- Holds a drone's satellite receiver and compass above its batteries, with a clear view of the sky.
- Datum: the top face of the deck, at the mast's axis.
- Deck: 2 mm sheet with a 3.4 mm hole. An M3 × 8 screw comes up from below.
- On top: a round seat 2.5 mm thick, held by an M3 × 8 countersunk screw from above. The receiver on it is 50 mm across, 11 mm high and weighs 28 g.
- The batteries begin 46 mm ahead of the axis and reach 61 mm above the datum, straps included.
- The whole machine must stay under 800 mm; the deck lies at 611.5 mm.
- The compass must not be disturbed by magnetic material.
- Load: a sleeve may catch the receiver with 20 N sideways.
- Outdoors, in spray mist. 150 a year.

A plain round rod, threaded at both ends, is all this needs. It is 73 mm long, so the receiver's seat stands 12 mm above the batteries, and the top of the receiver ends near 698 mm, well under the limit.

Aluminium doesn't disturb the compass, but a common steel screw right under the receiver would, so both screws must be stainless A4, which is barely magnetic. I choose 7075 for strong threads in a thin rod of 6 mm. A pull of 20 N at 80 mm gives 1.6 N·m. Round the tapped hole the section modulus is about 20 mm³, so the rod sees 80 MPa. The screw in the deck works harder: it pulls 2.7 mm from the rod's chamfered edge, so 1,600 / 2.7 = 593 N over 5 mm², about 118 MPa on top of its preload.

Both ends are tapped M3, 8 mm deep, and drilled to 10 mm. The screws reach in 6 mm below and 5.5 mm above, so neither bottoms. The rod is turned from bar, chamfered 0.3 mm and tumbled.

CAD program (FreeCAD, mm):

```python
"""Mast."""

import FreeCAD as App
import Part
from FreeCAD import Vector

CORE = {3: 2.5, 4: 3.3, 5: 4.2}  # tap drills
POINT = 0.3  # length of a drill's point, in diameters
MAST_D = 6
MAST_H = 73
MAST_TAP = 8
MAST_DRILL = 10


def drill(shape, at, along, *steps):
    """Cuts a blind hole from a point: steps of (diameter, depth), the last with the drill's point."""
    for d, depth in steps:
        shape = shape.cut(Part.makeCylinder(d / 2, depth, at, along))
    return shape.cut(Part.makeCone(d / 2, 0, POINT * d, at + along * depth, along))


def tap(shape, at, along, m, depth, drilled):
    return drill(shape, at, along, (m, depth), (CORE[m], drilled))


mast = Part.makeCylinder(MAST_D / 2, MAST_H)
mast = mast.makeChamfer(0.3, [e for e in mast.Edges if isinstance(e.Curve, Part.Circle)])
for z, way in ((0, 1), (MAST_H, -1)):
    mast = tap(mast, Vector(0, 0, z), Vector(0, 0, way), 3, MAST_TAP, MAST_DRILL)

result = mast
Part.show(result)
```
